- Three spacers set the distance between the magnet body and the fixed cover plate of a holding brake, and so its air gap.
- Between those two faces lie a friction disc, 8.00 ±0.02 thick, and a moving plate, 5.80 ±0.01. The gap left must be 0.20 mm, and between 0.16 and 0.24 mm over all tolerances.
- An M6 screw passes through each spacer and clamps it between the faces.
- The spacers stand on a 133 mm circle. The disc turns inside them, Ø120.
- The moving plate slides along them in notches 10.6 mm wide, and leans on each with up to 145 N.
- The cover plate is held by these screws and spacers alone. It takes the torque of the disc's other face, and so loads each spacer sideways with up to 145 N more.
- Dry, warm, with some lining dust.
- 12,000 a year.

The length is the sum of what lies between the faces: 8.00 + 5.80 + 0.20 = 14.00 mm. Disc and plate already use ±0.03 of the permitted ±0.04 mm, so the spacer gets ±0.01. Turning alone does not hold that reliably over 12,000 pieces, so the ends are ground after parting off.

Free-cutting steel suits small turned parts in this number, and the side load, 145 + 145 = 290 N at the magnet body, is small for a clamped steel post: with 6 kN from its screw and a friction of 0.15, its end faces hold 900 N.

The outside is 10 mm. It gives the plate 0.3 mm of play on each side in its notch, and stays 1.5 mm clear of the turning disc. The 6.4 mm bore passes the M6 screw.

Edges are broken by 0.3 mm, so that no burr lifts the spacer off its seat and widens the gap.

The part in build123d (millimetres):

```python
"""Brake spacer."""

import math
from build123d import *

LEAD_IN = 0.5
BRAKE_GAP = 0.2
BRAKE_PLATE = 5.8
DISC_THICK = 8
SPACER = 10
SPACER_BORE = 6.4
SPACER_LENGTH = BRAKE_GAP + BRAKE_PLATE + DISC_THICK


def outline(corners, plane=Plane.XY):
    """A face through corners (u, v), rounded where a corner is (u, v, radius)."""
    with BuildSketch() as sketch:
        with BuildLine():
            Polyline(*[c[:2] for c in corners], close=True)
        make_face()
        for radius in {c[2] for c in corners if len(c) > 2}:
            spots = [c[:2] for c in corners if c[2:] == (radius,)]
            fillet([v for v in sketch.vertices() if any(math.dist((v.X, v.Y), s) < 1e-4 for s in spots)], radius)
    return plane * sketch.sketch


def section(corners):
    """A half section (radius, z), to be revolved about z."""
    return outline(corners, Plane.XZ)


def bush_profile(bore, outside, length, edge=LEAD_IN):
    """Bore and outside of a turned ring, each from z = 0 up, with their lead-ins."""
    return [[(d / 2 + way * edge, 0), (d / 2, edge), (d / 2, length - edge), (d / 2 + way * edge, length)] for d, way in ((bore, 1), (outside, -1))]


def bush_section(inside, outside):
    return section(inside + outside[::-1])


SPACER_PROFILE = bush_profile(SPACER_BORE, SPACER, SPACER_LENGTH, 0.3)

with BuildPart() as spacer:
    revolve(bush_section(*SPACER_PROFILE))

result = spacer.part
```
